Under the soft lithium pack of a small fighting robot, a cushion has to keep the pack off a hard nylon floor while two straps pull it down. The pack weighs 125 g and measures 34 x 105 x 16 mm with all edges rounded to 2 mm; the floor's clear area is 34.8 x 105.8 mm, and the deck above leaves 20 mm for pad, pack and a 1 mm strap. Hits reach 100 g, the robot is used indoors, and 300 pads are needed a year.

Foam gives under the straps and spreads their pull over the pouch cells. The pad is laser-cut from sheet, so it needs no die, and is glued down so that it stays when the pack is changed.

The pack's rounded edges leave a flat underside of 30 x 101 mm. A pad of 30 x 100 mm supports nearly all of that and doesn't reach out under the curves. It also stays more than 2 mm clear of the walls, so it goes in without trimming. The corners are rounded to 3 mm.

Pack and strap take 17 of the 20 mm in height. A thickness of 1.5 mm uses half of what remains and leaves 1.5 mm between the strap and the deck.

The part in CadQuery (millimetres):

```python
"""Battery pad."""

import cadquery as cq

PAD = (30, 100, 1.5)

result = (
    cq.Workplane("XY")
    .box(*PAD, centered=(True, True, False))
    .edges("|Z")
    .fillet(3)
)
```
